Near each end of a floor robot's curved squeegee, posts and shelf feet that slip past the wall roller can catch the rubber blade, and a guard has to meet them first. Take as datum the front edge of the squeegee's 5 mm stainless top plate, 309 mm from the machine's centre, at the plate's upper face: there the blade hangs just behind that edge, its clamping screws stand out 3 mm ahead of it at 22 mm below the face, and the 50 mm roller turns about an axis 63 mm further out and 78 mm ahead. The floor lies 60 mm below the face. The drive can push with 240 N steadily and 600 N at its peak; everything is wet with dirty water, and 800 guards are needed each year.

I bridge over the blade's edge rather than fix anything to the rubber. A strip of 2 mm stainless 304, 58 mm wide, is laser-cut and bent twice into a bridge 67 mm long. Its rear leg is welded on the top plate. Its front leg hangs free 51 mm ahead of the plate's edge and reaches 15 mm below its upper face, with rounded corners. That is 45 mm above the floor: a lower foot passes under the leg and still meets the blade. So the leg as drawn is too short. It must reach 20 mm further down, to 25 mm above the floor, and as it then stands in front of a clamping screw, it needs a 12 mm hole for the key, in the middle of its width and 22 mm below the plate's upper face. A foot lower than 25 mm would still pass, and meet the blade's free lip, which can fold back there.

At 58 mm wide it stops 9 mm short of the roller sideways. The top lies 26 mm above the plate.

A post that bears on the whole front leg acts about 20 mm below the top: 240 N × 20 mm on 39 mm³ is 124 MPa. A low block that catches only the bottom edge doubles that, and the drive's peak raises it 2.5 times; either is past the yield of 304. The leg then bends, which I accept in a guard. On the longer leg the post acts about 30.5 mm below the top: 240 N × 30.5 mm on 39 mm³ is 188 MPa, still short of the yield. The plate's edge is curved, so the rear leg overhangs it slightly at the inner corner.

CAD program (FreeCAD, mm):

```python
"""End guard. The beam is the squeegee's top plate.

The origin lies in the middle of the underside of the guard's top, 24 mm above the brief's datum and 17.5 mm ahead of it; z points up and -y to the front.
The heights among the constants count from the floor, and GUARD_YS are places along the machine.
"""

import FreeCAD as App
import Part
from FreeCAD import Vector

BEAM_LOW = 55
BEAM_T = 5
GUARD_WIDE = 58
GUARD_YS = (375, 442)
GUARD_LOW = 45
GUARD_TOP = 86

BEAM_TOP = BEAM_LOW + BEAM_T


def end_guard():
    """The guard beside a wall roller: its rear leg stands on the beam, its front leg hangs before the blade; y runs from its middle."""
    t, half, wide = 2, (GUARD_YS[1] - GUARD_YS[0]) / 2, GUARD_WIDE / 2
    front = GUARD_LOW - (GUARD_TOP - t)
    rear = BEAM_TOP - (GUARD_TOP - t)
    points = [
        (-half, front),
        (-half, t),
        (half, t),
        (half, rear),
        (half - t, rear),
        (half - t, 0),
        (-half + t, 0),
        (-half + t, front),
    ]
    profile = Part.makePolygon([Vector(-wide, y, z) for y, z in points + points[:1]])
    guard = Part.Face(profile).extrude(Vector(GUARD_WIDE, 0, 0))

    # Bends, with an inside radius of t
    for z, radius in ((t, 2 * t), (0, t)):
        edges = [e for e in guard.Edges
                 if abs(e.CenterOfMass.x) < 0.01 and abs(e.CenterOfMass.z - z) < 0.01]
        guard = guard.makeFillet(radius, edges)

    # Lower corners of the front leg
    corners = [e for e in guard.Edges
               if abs(e.CenterOfMass.z - front) < 0.01 and abs(e.CenterOfMass.x) > wide - 0.01]
    return guard.makeFillet(6, corners)


result = end_guard()
Part.show(result)
```
